A piston in an oval bore of 40 by 30 mm needs a seal that holds air at 0.4 to 0.5 MPa, and 0.7 MPa in proof, on its rear side only. The piston's groove is 3.2 mm long, with an oval floor of 32 by 22 mm parallel to the bore. The piston moves 7.2 mm forward under air and is returned by a spring of only 22 N at its weakest, so drag with the air off must be small. The bore is anodised aluminium with lithium grease, at 5 to 50 °C; 2,000 seals are needed a year.

Pressure comes from one side and the return spring is weak, which calls for a lip seal: air spreads the lips while it is on, and they relax when it is vented. A squeezed ring would drag just as hard on the way back.

The section is a U-cup, 2.8 mm high in the 3.2 mm groove, with its lips to the rear. The gap from floor to bore is 4 mm. The lips measure 4.4 mm across when free, so each presses 0.2 mm into its face, while the heel is 3.6 mm and touches neither. A notch to half height lets the air in between the lips.

The same section runs all round the oval. Nitrile suits the grease and the temperature. It is compression moulded with the parting at the heel, which keeps flash off the sealing lips.

The model, in build123d:

```python
"""Packing."""

from build123d import *

BORE_W, BORE = 40, 30  # an oval bore fills the flat body and keeps the piston from turning
PACKING_ID = 22
PACKING_H = 2.8
LIP = 0.2  # a U-cup's lips stand so far into their faces, and its heel so far clear


def lip_profile(groove_d, bore, height):
    """A U-cup's section with its lips toward +Z, drawn free: both lips stand into their faces."""
    middle, half = (bore + groove_d) / 4, (bore - groove_d) / 4
    side = [(half - LIP, 0), (half + LIP, 0.8 * height), (half - LIP / 2, height), (0.5 * half, height), (0.2 * half, height / 2)]
    return [(middle + r, z) for r, z in side] + [(middle - r, z) for r, z in side[::-1]]


def oval_path(height):
    """The oval as a path that starts on the Y axis."""
    end, r = (BORE_W - BORE) / 2, height / 2
    with BuildLine() as path:
        Line((0, r), (end, r))
        ThreePointArc((end, r), (end + r, 0), (end, -r))
        Line((end, -r), (-end, -r))
        ThreePointArc((-end, -r), (-end - r, 0), (-end, r))
        Line((-end, r), (0, r))
    return path.wire()


path = oval_path(PACKING_ID)
with BuildPart() as packing:
    with BuildSketch(Plane.YZ):
        Polygon(*lip_profile(PACKING_ID, BORE, PACKING_H), align=None)
    sweep(path=path)

result = packing.part
```
